Paper dust and drips must stay out of the wiring space at the back of a motor. Design the seal between the rear casting and its cover.

Both faces are flat. The cover's rim is 110 mm square, 123 mm across the chamfers, with four 11 mm radius flutes about points on a 132 mm circle, on the diagonals. Its wall is 2.8 mm thick and swells inward round four M4 screws, to 48 mm from the axis. The screws stand on a 110 mm circle, 15° off the diagonals. Round each, the casting has a bare metal pad, 8 mm across and 1.6 mm high, which the cover must touch for its earth.

The wiring needs the middle open to 94 mm diameter. The cover comes off for service now and then, in air up to 40 °C with traces of oil. Volume: 10,000 a year.

The pads fix the closed gap at 1.6 mm, so the sheet's thickness sets the squeeze. At 2 mm it is pressed by 0.4 mm, or 20%, however hard the screws are tightened.

NBR stands the oil. A flat shape needs only a steel-rule die.

The outside follows the cover's rim. The inside is a plain 96 mm circle, wider than the wiring's 94 mm. That leaves 7 mm of rubber at the flats, more than the 2.8 mm wall needs, so the sheet is stiff enough to lay in place.

Holes of 8.8 mm clear the pads by 0.4 mm all round; rubber caught on a pad would break the earth contact. Between each hole and the inner circle 55 − 4.4 − 48 = 2.6 mm remains, the narrowest strip, so the rubber still runs all round each screw.

CAD program (build123d, mm):

```python
"""Cover gasket."""

from math import cos, radians, sin
from build123d import *

FRAME = 111
MOUNT_PCD = 132
ACROSS_CHAMFERS, FLUTE_R, EDGE_R = 124, 10.5, 2
TIE_PCD = 110
COVER_ANGLE = 60
PAD_D = 8
GASKET_T, GASKET_ID, GASKET_HOLE = 2, 96, PAD_D + 0.8
COVER_INSET = 0.5
COVER_BORE_D = 8.5


def polar(radius, angle):
    return radius * cos(radians(angle)), radius * sin(radians(angle))


MOUNT_HOLES = [polar(MOUNT_PCD / 2, 45 + 90 * k) for k in range(4)]
COVER_HOLES = [polar(TIE_PCD / 2, COVER_ANGLE + 90 * k) for k in range(4)]


def body_outline(inset=0.0, bosses=False):
    """The body's section: a chamfered square, fluted behind each mounting hole."""
    with BuildSketch() as outline:
        Rectangle(FRAME - 2 * inset, FRAME - 2 * inset)
        Rectangle(ACROSS_CHAMFERS - 2 * inset, ACROSS_CHAMFERS - 2 * inset, rotation=45, mode=Mode.INTERSECT)
        with Locations(MOUNT_HOLES):
            Circle(FLUTE_R + inset, mode=Mode.SUBTRACT)
        if bosses:
            with Locations(COVER_HOLES):
                Circle(COVER_BORE_D / 2 + inset - COVER_INSET, mode=Mode.SUBTRACT)
        fillet(outline.vertices(), EDGE_R)
    return outline.sketch


with BuildPart() as gasket:
    with BuildSketch():
        add(body_outline(COVER_INSET))
        Circle(GASKET_ID / 2, mode=Mode.SUBTRACT)
        with Locations(COVER_HOLES):
            Circle(GASKET_HOLE / 2, mode=Mode.SUBTRACT)
    extrude(amount=GASKET_T)

result = gasket.part
```
